When the gland nut of a cable plug is tightened, this part must close the eight fingers of a nylon clamp sleeve by about 0.9 mm a side onto a cable jacket of Ø11 to 12 mm, and it must also keep a Ø14.6 mm silicone seal in the nut behind it. It sits fast in the glass-filled nylon nut against a ledge of Ø14.4 mm inside, where the nut's bore is Ø14.93 mm and opens toward the mouth at 0.6° a side; one turn before tight, the fingers' Ø13.4 mm ends stand 1.4 mm in front of that ledge, their flanks at 30° to the axis, and the last turn moves the nut 1.5 mm over them while their thrust presses the part against the ledge. Ambient is −30 to +55 °C, plastics must meet UL 94 V-0, and 100,000 plugs a year each take one.

The ring turns the nut's last 1.5 mm of travel into grip, and its cone must not spread under the fingers. Glass-filled nylon V-0 gives that stiffness and expands with the nut, which is of the same kind, so the press fit changes little with temperature. At 100,000 a year the ring is injection moulded.

A 30° cone matches the fingers' flanks and closes them by 1.5 × tan 30° = 0.87 mm a side. It starts at Ø14, which admits the Ø13.4 mm ends, and has narrowed to Ø13.3 where they wait, so closing begins at once. The cone ends after 1.2 mm in a plain Ø12.6 mm bore. That passes the thickest jacket with 0.3 mm a side, yet overlaps the seal, squeezed to Ø14.4 mm in the nut, by 0.9 mm a side and holds it in.

The outside follows the nut's 0.6° draft, from Ø15.05 to Ø15.01 mm, and is 0.04 mm a side larger than the bore. The ring is 2 mm long, and its flat back rests on the ledge.

CAD program (build123d, mm):

```python
"""Cone ring. Pressed into the nut up to its ledge, it also keeps the cable seal in. z runs from the cone's mouth to the back, which rests on the ledge."""

from math import radians, tan
from build123d import *

DRAFT = 0.6
SLOPE = tan(radians(DRAFT))
PRESS = 0.04  # interference a side, nylon in nylon
NUT_L = 35.5
OUTLET_L = 1.6
NUT_THREAD_L, NUT_BORE = 11.5, 15.3  # under the thread's minor diameter, so that the core unscrews
SEAT_L = 4.8
SEAT_Z = NUT_L - OUTLET_L - SEAT_L
CONE_ANGLE, CONE_MOUTH, CONE_BORE, CONE_L = 30, 14, 12.6, 2
CONE_SLOPE = tan(radians(CONE_ANGLE))


def turned(*outline):
    """A solid about z from (diameter, z) corners."""
    with BuildPart() as solid:
        with BuildSketch(Plane.XZ):
            Polygon(*[(d / 2, z) for d, z in outline], align=None)
        revolve(axis=Axis.Z)
    return solid.part


def drafted(d, length):
    """The diameter that d opens to over a length of draft."""
    return d + 2 * length * SLOPE


outer = drafted(NUT_BORE, NUT_THREAD_L - SEAT_Z) + 2 * PRESS
with BuildPart() as ring:
    add(turned((CONE_MOUTH, 0), (drafted(outer, CONE_L), 0), (outer, CONE_L), (CONE_BORE, CONE_L), (CONE_BORE, (CONE_MOUTH - CONE_BORE) / 2 / CONE_SLOPE)))

result = ring.part
```
